- Job: keep water and knocks off a servo motor's encoder, and carry the cable outlet.
- Datum: the rear shield's face; distances run rearward from it, and angles anticlockwise from the right, seen from the shaft's end.
- Encoder: 38 mm diameter; its turning hub ends at 33.3 mm.
- Shield: 80 mm square, with a channel at each corner, 39.5 mm from the axis, that clears the M6 mounting screws on a 90 mm circle. 69.46 mm pilot, 4 mm long, with an O-ring. Four M3 screws on an 82 mm circle, from 30°. Four M4 bolt tips stand 0.2 mm proud on an 84 mm circle, from 57.5°.
- Cable hood: 22 mm long, 33 mm wide, centred at 18 mm, on a flat 38 mm above the axis. Four M3 screws, 12 × 24.6 mm apart, reach 4.6 mm in. Its gasket has an 11 × 16 mm opening, centred at 21.5 mm.
- Room: 50 mm rearward.
- IP65. The cover must come off for service.
- 30,000 a year.

A closed drum with a flat on top casts well in A380: the core draws out of the mouth, and one slide forms the pad and its window. The drum is 37 mm long with a 2.5 mm end, which leaves 1.2 mm behind the turning hub. Only the 69.5 mm mouth and the face round it are turned, to fit the pilot and squeeze its O-ring.

The hood's screw holes must be blind, or water would follow the screws in. Drilled 7 mm deep they would end 31 mm above the axis, but the hollow reaches more than 31 mm there. So a 6 mm wide rib under each pair carries the metal down to 9 mm below the pad.

The 4 mm foot takes the four screws to the shield. On the bare casting, the one at 120° would not sit flat: its 5.5 mm head clears the pad's side by only 0.17 mm, so the 0.6 mm fillet at the pad's root reaches 0.4 mm under it. That hole therefore has a 6 mm spot face, sunk 0.2 mm into the foot so that the cutter cleans the whole seat. Shallow pockets, 1 mm deep, clear the bolt tips. Two notches at its edges, outside the O-ring, take a screwdriver, because a greased O-ring joint does not pull apart by hand.

The model, in FreeCAD:

```python
"""Encoder cover. z = 0 lies on the rear shield; rearward is -z, and y is up.

Values named ..._AT, and BODY_L, count from the motor's mounting face, 114 mm in front of the cover.
"""

import math
import FreeCAD as App
import Part
from FreeCAD import Vector

FRAME = 80
HALF = FRAME / 2
FLANGE_T = 8
LEAD_IN = 0.5
STOCK, CAST_R = 0.4, 0.6  # on the turned faces of die castings, and in their inside corners
DRAFT_OUT = 1.5
DRAFT_IN = 3
DRAFT_LONG = 1
PITCH = {3: 0.5, 4: 0.7, 6: 1}
TAP_DRILL = {size: size - pitch for size, pitch in PITCH.items()}
M3_CLEAR = 3.4
HOUSING_L = 98
SIDE_HALF, TOP_SHORT, CHANNEL_R = 26.5, 24, 39.5  # the corner channels clear the heads of M6 mounting screws
BOLT_CIRCLE = 84
BOLT_ANGLE = 57.5
SHIELD_AT = -FLANGE_T - HOUSING_L
SHIELD_T = 8
COVER_PILOT_D = 69.5
COVER_PILOT_L = 4
COVER_AT = SHIELD_AT - SHIELD_T
BODY_L = 151
COVER_L = BODY_L + COVER_AT
COVER_D, COVER_WALL, COVER_EDGE, FOOT_T, FOOT_INSET, FOOT_BLEND = 73, 2.5, 1.5, 4, 0.5, 4.5
COVER_SCREW_CIRCLE, COVER_SCREW_ANGLE = 82, 30
COVER_SPOT_D, COVER_SPOT_DEPTH = 6, 0.2  # for the screw beside the pad, whose head would ride on the root's fillet
PAD_W, PAD_R, PAD_EDGE = 34, 38, 0.6
WINDOW_L, WINDOW_W, WINDOW_X = 11, 16, -3.5  # from the hood's middle
PAD_THREAD_L, PAD_DRILL_L, PAD_RIB_W, PAD_RIB_DEPTH = 5.5, 7, 6, 9  # blind, so that no water follows a screw in
BOLT_RELIEF_D, BOLT_RELIEF_DEPTH = 4.6, 1
PRY_X, PRY_W, PRY_REACH, PRY_DEPTH = 15, 6, 2.5, 1.2  # two notches for a screwdriver, outside the O-ring
HOOD_AT = -132
HOOD_SCREW_X = 12
HOOD_SCREW_Y = 24.6

DOWN = Vector(0, 0, -1)


def slope(length, degrees):
    return length * math.tan(math.radians(degrees))


def turned(point, degrees):
    """A corner (x, y, ...) turned about the origin."""
    c, s = math.cos(math.radians(degrees)), math.sin(math.radians(degrees))
    return (point[0] * c - point[1] * s, point[0] * s + point[1] * c, *point[2:])


def outline(corners, z):
    """A closed wire at height z through corners (x, y, radius)."""
    points = [Vector(x, y, z) for x, y, _ in corners]
    arcs = []
    for i, point in enumerate(points):
        radius = corners[i][2]
        back = (points[i - 1] - point).normalize()
        ahead = (points[(i + 1) % len(points)] - point).normalize()
        half_angle = back.getAngle(ahead) / 2
        reach = radius / math.tan(half_angle)
        middle = point + (back + ahead).normalize() * (radius / math.sin(half_angle) - radius)
        arcs.append((point + back * reach, middle, point + ahead * reach))
    edges = []
    for i, arc in enumerate(arcs):
        edges.append(Part.Arc(*arc).toShape())
        edges.append(Part.LineSegment(arc[2], arcs[(i + 1) % len(arcs)][0]).toShape())
    return Part.Wire(edges)


def drafted_block(length, width, radius, depth, degrees):
    """A rounded rectangle about the origin that narrows from z = 0 downward."""
    wires = []
    for z, inset in ((0, 0), (-depth, slope(depth, degrees))):
        x, y, r = length / 2 - inset, width / 2 - inset, radius - inset
        wires.append(outline([(x, y, r), (-x, y, r), (-x, -y, r), (x, -y, r)], z))
    return Part.makeLoft(wires, True, True)


def body_corners(inset=0, inside=0.8, outside=0.8):
    """The square with a channel at each corner that housing, shield and cover share."""
    half, side, short = HALF - inset, SIDE_HALF - inset, TOP_SHORT - inset
    floor = (CHANNEL_R - inset) * math.sqrt(2)
    upper = [(half, side, outside), (floor - side, side, inside), (side, floor - side, inside), (side, half, outside),
             (-short, half, outside), (-short, floor - short, inside), (side - floor, side, inside), (-half, side, outside)]
    return upper + [turned(c, 180) for c in upper]


PAD_PLANE = App.Placement(Vector(0, PAD_R, HOOD_AT - COVER_AT),
                          App.Rotation(Vector(0, 0, 1), Vector(1, 0, 0), Vector(0, 1, 0), "ZXY"))


def pad_prism(height):
    """The pad's plan, with its draft, from the axis upward."""
    wide = PAD_W / 2 + slope(COVER_L, DRAFT_LONG)
    corners = [(-wide, 0), (-PAD_W / 2, -COVER_L), (PAD_W / 2, -COVER_L), (wide, 0), (-wide, 0)]
    plan = Part.Face(Part.makePolygon([Vector(x, 0, z) for x, z in corners]))
    return plan.extrude(Vector(0, height, 0))


def cover_window():
    window = drafted_block(WINDOW_L, WINDOW_W, 2, 7, DRAFT_IN)
    return window.translated(Vector(WINDOW_X, 0, 0)).transformed(PAD_PLANE.toMatrix())


def foot_reliefs():
    """Room for the tie bolts' tips, and the two pry notches."""
    reliefs = []
    depth = BOLT_RELIEF_DEPTH + STOCK
    for i in range(4):
        place = Vector(*turned((BOLT_CIRCLE / 2, 0, STOCK), BOLT_ANGLE + 90 * i))
        reliefs.append(Part.makeCone(BOLT_RELIEF_D / 2, BOLT_RELIEF_D / 2 - slope(depth, 2 * DRAFT_IN), depth, place, DOWN))
    notch = drafted_block(PRY_W, 2 * PRY_REACH, 1, PRY_DEPTH + STOCK, 2 * DRAFT_IN)
    for angle in (0, 180):
        reliefs.append(notch.translated(Vector(*turned((PRY_X, HALF - FOOT_INSET, STOCK), angle))))
    return reliefs


def rib_section(x, radius, z):
    """A rib's round end and its sides, up into the pad."""
    y = PAD_R - PAD_RIB_DEPTH + PAD_RIB_W / 2
    left, right = Vector(x - radius, y, z), Vector(x + radius, y, z)
    end = Part.Arc(left, Vector(x, y - radius, z), right).toShape()
    sides = Part.makePolygon([right, Vector(x + radius, PAD_R, z), Vector(x - radius, PAD_R, z), left])
    return Part.Wire([end] + sides.Edges)


def cover_room():
    """The hollow, less a rib under each pair of hood screws."""
    rib_end = HOOD_AT - COVER_AT + (HOOD_SCREW_X + PAD_RIB_W) / 2
    floor = COVER_WALL - COVER_L
    radius = COVER_PILOT_D / 2 - STOCK
    room = Part.makeCone(radius - slope(COVER_L, DRAFT_OUT), radius, STOCK - floor, Vector(0, 0, floor))
    room = room.makeFillet(1.5, [e for e in room.Edges if abs(e.CenterOfMass.z - floor) < 0.001])
    flare = slope(COVER_L + rib_end, DRAFT_OUT)
    for x in (-HOOD_SCREW_Y / 2, HOOD_SCREW_Y / 2):
        rib = Part.makeLoft([rib_section(x, PAD_RIB_W / 2 + flare, -COVER_L), rib_section(x, PAD_RIB_W / 2, rib_end)], True, True)
        room = room.cut(rib)
    return room


def cover_mouth():
    """The bore for the shield's pilot, with its lead-in."""
    radius, depth = COVER_PILOT_D / 2, COVER_PILOT_L + LEAD_IN
    bore = Part.makeCylinder(radius, depth - 0.8, Vector(0, 0, -depth))
    return bore.fuse(Part.makeCone(radius, radius + 0.4, 0.8, Vector(0, 0, -0.8)))


def cover_casting():
    # drum and the pad for the hood
    casting = Part.makeCone(COVER_D / 2, COVER_D / 2 + slope(COVER_L, DRAFT_LONG), COVER_L, Vector(0, 0, -COVER_L))
    casting = casting.fuse(pad_prism(PAD_R)).removeSplitter()
    roots = [e for e in casting.Edges
             if COVER_WALL - COVER_L < e.CenterOfMass.z < -FOOT_T and PAD_R - 10 < e.CenterOfMass.y < PAD_R - 1]
    casting = casting.makeFillet(3, roots)
    rear = [e for e in casting.Edges if e.CenterOfMass.z < 0.001 - COVER_L and e.CenterOfMass.y < PAD_R - 0.1]
    casting = casting.makeFillet(COVER_EDGE, rear)
    rim = [e for e in casting.Edges if e.CenterOfMass.y > PAD_R - 0.001 and e.CenterOfMass.z < -FOOT_T]
    casting = casting.makeFillet(PAD_EDGE, rim)
    # foot
    draft = slope(FOOT_T + STOCK, DRAFT_IN)
    foot = Part.makeLoft([outline(body_corners(FOOT_INSET, FOOT_BLEND), STOCK),
                          outline(body_corners(FOOT_INSET + draft, FOOT_BLEND + draft, 0.8 - draft), -FOOT_T)], True, True)
    casting = casting.fuse(foot).removeSplitter()
    underside = [f for f in casting.Faces if abs(f.CenterOfMass.z + FOOT_T) < 0.001][0]
    inner = [e for w in underside.Wires if not w.isSame(underside.OuterWire) for e in w.Edges]
    casting = casting.makeFillet(CAST_R, inner)
    for relief in foot_reliefs():
        casting = casting.cut(relief)
    casting = casting.cut(cover_room())
    return casting.cut(cover_window())


cover = cover_casting()
cover = cover.cut(Part.makeBox(FRAME, FRAME, 2 * STOCK, Vector(-HALF, -HALF, 0)))
cover = cover.cut(cover_mouth())
for i in range(4):
    place = Vector(*turned((COVER_SCREW_CIRCLE / 2, 0, 0), COVER_SCREW_ANGLE + 90 * i))
    cover = cover.cut(Part.makeCylinder(M3_CLEAR / 2, COVER_L, place, DOWN))
place = Vector(*turned((COVER_SCREW_CIRCLE / 2, 0, COVER_SPOT_DEPTH - FOOT_T), COVER_SCREW_ANGLE + 90))
cover = cover.cut(Part.makeCylinder(COVER_SPOT_D / 2, COVER_L, place, DOWN))
for x in (-HOOD_SCREW_X / 2, HOOD_SCREW_X / 2):
    for y in (-HOOD_SCREW_Y / 2, HOOD_SCREW_Y / 2):
        place = PAD_PLANE.multVec(Vector(x, y, 0))
        drill = Part.makeCylinder(TAP_DRILL[3] / 2, PAD_DRILL_L, place, Vector(0, -1, 0))
        thread = Part.makeCylinder(3 / 2, PAD_THREAD_L, place, Vector(0, -1, 0))
        cover = cover.cut(drill.fuse(thread))

result = cover.removeSplitter()
Part.show(result)
```
